A survey drone stands on two horizontal skid tubes. Their four ends should be the only points that touch the ground, and each needs a closed foot.

- The tube is 12 mm outside and 10 mm inside, cut square. The foot is bonded on.
- Halfway along the skid, a leg joint reaches 7.3 mm below the tube's axis. It must stay off flat ground in a hard landing.
- That landing puts 54 N on each foot and springs the tube's end by about 0.6 mm.
- The ground is sand, pebbles or rock, often wet with salt water. The tube must not fill with sand.
- 200 feet a year.

The foot's radius sets the ground clearance. The joint hangs 7.3 mm below the axis and the tube springs 0.6 mm, so anything under 7.9 mm would let the joint strike. I make the cap 17 mm in diameter: 8.5 mm of radius leaves 1.2 mm standing and about 0.6 mm in the hard landing.

It is turned from ABS rod, which is tough, unharmed by salt water and easy to bond. Two hundred a year do not repay a mould.

The socket is 12.2 mm wide and 10 mm deep, with 0.1 mm all round for adhesive and a small lead-in. The end is closed by 2 mm of material, which keeps sand out. The wall round the tube is 2.4 mm, and a 1.5 mm chamfer takes the sharp edge off the outer end.

The model, in CadQuery:

```python
"""Skid cap."""

import cadquery as cq

LEG_D = 12
CAP_D, CAP_L, CAP_CHAMFER = 17, 12, 1.5
CAP_BORE, CAP_DEEP, CAP_LEAD = LEG_D + 0.2, 10, 0.3

cap = (
    cq.Workplane("XY")
    .circle(CAP_D / 2)
    .extrude(CAP_L)
    .faces("<Z")
    .edges()
    .chamfer(CAP_CHAMFER)
    .faces(">Z")
    .workplane()
    .hole(CAP_BORE, CAP_DEEP)
    .faces(">Z")
    .edges(cq.selectors.RadiusNthSelector(0))
    .chamfer(CAP_LEAD)
)

result = cap
```
